Inside a 20 A breaker, one conductor links the bimetal to the outgoing wire lug and also sets the trip point. X runs toward the wire, Y toward the handle, the middle plane is Z 0.

The bimetal, 9.5 wide, is brazed on by its upper end: back face at X 30.1, top at Y 16. An M3 screw along X at Y 12 enters from the wire side and must push this end to calibrate. A nut outside the housing then pulls the conductor against a seat at X 42.25, Y 5 to 19, with 500 N. The roof is at Y 19.85.

A magnet yoke fills the space up to X 38.5 below Y 5. The lug, at X 52.4 and 8 long, has a window 6.4 wide with its floor at Y −27; the wire is clamped on the conductor there. The lug can shift 0.1 mm during wiring, and this must not move the bimetal. 456,000 a year.

The strap carries current and bends to calibrate, so it is tinned copper, 1.5 mm thick, made in a progressive die with three folds.

Its upper part is an inverted U, 11 mm wide. The bimetal is brazed to the front limb. The rear limb lies on the seat and carries the M3 thread, in a drawn collar that makes 2.8 mm, or over five threads. The screw's tip presses on the front limb and spreads the U, which tilts the bimetal.

The screw can push but not pull. Limbs formed parallel would put the bimetal at its nominal place with no travel back, and a U that left the die too open couldn't be calibrated. So the die forms the U 1° closed at the front limb. At the screw, 7 mm below the bridge's middle line, that is 7 × tan 1° = 0.12 mm. The screw spreads the U by this much to bring the bimetal to its nominal place, and can adjust it both ways from there.

Below the seat the strap narrows to 6 mm. That fits the 6.4 mm window and passes 2.25 mm behind the yoke. It also makes the leg flexible, so that the lug's 0.1 mm of shift bends the leg while the clamped head stays still.

The leg is the smallest section: 20 A / 9 mm² = 2.2 A/mm².

The part in CadQuery (millimetres):

```python
"""Load strap. Its wide head carries the bimetal; the M3 screw in its collar spreads the head and so sets the trip current.
A nut on that screw, outside the case, locks it and clamps the head to its seat with 500 N. The narrow leg flexes with the lug."""

import cadquery as cq

SIDES = (-1, 1)
M3 = 3
BLANK_CORNER = 0.7
RAIL_DEPTH = 31.5
CLIP_RAIL_HEIGHT = 17.5
POLE_DEPTH = 88
CASE_SOLE = RAIL_DEPTH + CLIP_RAIL_HEIGHT - POLE_DEPTH
TRIP_LEDGE_Y = 4.5
COPPER = 1.5
STRIP_RADIUS = 1.2
LOAD_STRAP_WIDTH = 6
LOAD_HEAD_WIDTH = 11
CALIBRATION_COLLAR = 1.3
CALIBRATION_OVERBEND = 1  # degrees by which the front limb is formed closed
BIMETAL_X = 29
BIMETAL_THICK = 1.1
LOAD_LEG_X = 41.5
LOAD_TOP_Y = 19
LOAD_RUN_Y = -26.25
CALIBRATION_Y = 12
LOAD_LUG_X = 52.4
LOAD_LUG_LENGTH = 8


def fillet_corners(body, corners, radius):
    """Round the edges along Z that stand on the given XY corners."""
    return (
        body.edges("|Z")
        .filter(lambda e: any((e.Center() - cq.Vector(*c)).Length < 0.01 for c in corners))
        .fillet(radius)
    )


LOAD_TIP_X = BIMETAL_X + BIMETAL_THICK + COPPER / 2
tip_y = CALIBRATION_Y - M3 / 2 - 1
lug_end = LOAD_LUG_X + LOAD_LUG_LENGTH / 2
half = COPPER / 2

# The front limb leans toward the screw, which can only push: spreading it upright leaves travel both ways
slope = CALIBRATION_OVERBEND * 3.14159 / 180
limb_end = LOAD_TIP_X + (LOAD_TOP_Y - tip_y) * slope
mitre = half * (1 + slope)

# Corners of the folded sheet, outside and inside of its three bends
outer = [
    (LOAD_TIP_X - mitre, LOAD_TOP_Y + half),
    (LOAD_LEG_X + half, LOAD_TOP_Y + half),
    (LOAD_LEG_X - half, LOAD_RUN_Y - half),
]
inner = [
    (LOAD_TIP_X + mitre, LOAD_TOP_Y - half),
    (LOAD_LEG_X - half, LOAD_TOP_Y - half),
    (LOAD_LEG_X + half, LOAD_RUN_Y + half),
]
section = [
    (limb_end - half, tip_y),
    outer[0],
    outer[1],
    inner[2],
    (lug_end, LOAD_RUN_Y + half),
    (lug_end, LOAD_RUN_Y - half),
    outer[2],
    inner[1],
    inner[0],
    (limb_end + half, tip_y),
]

strap = cq.Workplane("XY").polyline(section).close().extrude(LOAD_HEAD_WIDTH / 2, both=True)
strap = fillet_corners(strap, inner, STRIP_RADIUS)
strap = fillet_corners(strap, outer, STRIP_RADIUS + COPPER)

# Narrow leg below the head
neck = TRIP_LEDGE_Y + 0.5
edge, beyond = LOAD_STRAP_WIDTH / 2, LOAD_HEAD_WIDTH
notches = (
    cq.Workplane("YZ")
    .pushPoints([((neck + CASE_SOLE) / 2, side * (edge + beyond) / 2) for side in SIDES])
    .rect(neck - CASE_SOLE, beyond - edge)
    .extrude(200)
    .edges("|X")
    .fillet(BLANK_CORNER)
)
strap = strap.cut(notches)

# Collar for the calibration screw
back = cq.Workplane("YZ", origin=(LOAD_LEG_X + COPPER / 2, CALIBRATION_Y, 0))
collar = back.circle((M3 + COPPER) / 2).extrude(-COPPER - CALIBRATION_COLLAR)
bore = back.circle(M3 / 2).extrude(2 * COPPER, both=True)

result = strap.union(collar).cut(bore)
```
